Four short rails run out to the legs under a chest, and this piece joins them in the middle. Take the datum at the chest's centre, on the flat underside of its case, with x along the chest's length.

The rails are solid wood, 30 mm thick and 56 mm high, with their tops against the case. Their centrelines meet the x axis in pairs at x = -180 and +180. Each makes 39 degrees with it, one rail toward the front and one toward the rear. Their ends will be cut to suit your part.

When a foot catches, one rail can bring a bending moment of 63 N m in its own upright plane. The case is 210 mm above the floor, and 120 mm must stay clear for cleaning. Yearly need: 500.

I use a straight teak bar, 460 x 20 x 56 mm, lying along the x axis with its top against the case. It is as high as the rails and leaves 154 mm to the floor. A rail at 39 degrees covers its flank from x = 168 to 216, so the bar runs 14 mm past the joint.

At each end two 10 mm holes go right through, 15 and 39 mm below the top. One long dowel in each then ties a front rail to the rear rail opposite. They stand at x = 207, because a dowel square to the bar enters a slanting rail; from there it stays inside the rail's wood for its whole depth.

Along the bar the moment is 63 x cos 39° = 49 N m. At the holes, with 8.3 cm³ of section modulus left, that is about 6 MPa, which is low for teak along its grain.

It is sawn to length and bored in a jig.

The part in CadQuery (millimetres):

```python
"""Spine."""

import cadquery as cq

RAIL_H = 56
FORK_X = 180
SPINE_L, SPINE_T = 460, 20
BASE_DOWEL = 10
BASE_DOWELS = (15, 39)  # below the rail's top
FORK_DOWEL_X = 27  # beyond the fork

SPINE_DOWELS = [(k * (FORK_X + FORK_DOWEL_X), -depth) for k in (-1, 1) for depth in BASE_DOWELS]

spine = (
    cq.Workplane("XY", origin=(0, 0, -RAIL_H))
    .box(SPINE_L, SPINE_T, RAIL_H, centered=(True, True, False))
    .faces("<Y")
    .workplane(origin=(0, 0, 0))
    .pushPoints(SPINE_DOWELS)
    .hole(BASE_DOWEL)
)

result = spine
```
